The sprocket hub of a track drive is shrunk onto its shaft. As a second safeguard, an end bolt must keep it from working off. Design the part between bolt and hub.

- Hub end: 60 mm outside, 35 mm bore, with a keyway reaching 20.8 mm from the axis. Its edges are chamfered by 0.5 mm.
- The shaft ends 1 mm inside the hub's face and has an M12 thread, 28 mm deep.
- The bolt is M12 x 30 with a hexagon head 7.5 mm high, tightened to 45 N m, about 19 kN.
- A cover's inside face is 18.5 mm from the hub's end. Nothing may touch it.
- Turns at up to 170 rpm, under a cover, with some damp.
- 120 a year.

The part must bridge the 35 mm bore and press only on the hub, so it is a thick washer of 48 mm diameter. That reaches past the keyway and leaves a full ring of contact. Since the shaft stops 1 mm short, all of the bolt's force goes into the hub.

Thickness matters because the force enters near the bolt and leaves near the rim. With 19 kN and a 13 mm lever, a 10 mm washer averages about 135 MPa across its diameter, with more at the hole's edge. At 6 mm the average would be about 370 MPa, near the yield of C45. The cover and bolt head allow 11 mm, so 10 leaves 1 mm clear.

The 13 mm hole passes the M12 bolt, which still enters the shaft by 19 mm. The washer is turned from C45 bar and blackened against damp.

The model, in CadQuery:

```python
"""End washer."""

import cadquery as cq

CLEAR = {3: 3.2, 4: 4.5, 5: 5.5, 6: 6.8, 8: 9.0, 10: 11.0, 12: 13.0}
END_WASHER_T = 10
outside = 48
edge = 0.5

result = (
    cq.Workplane("XY")
    .circle(outside / 2)
    .circle(CLEAR[12] / 2)
    .extrude(END_WASHER_T)
    .edges("%CIRCLE")
    .chamfer(edge)
)
```
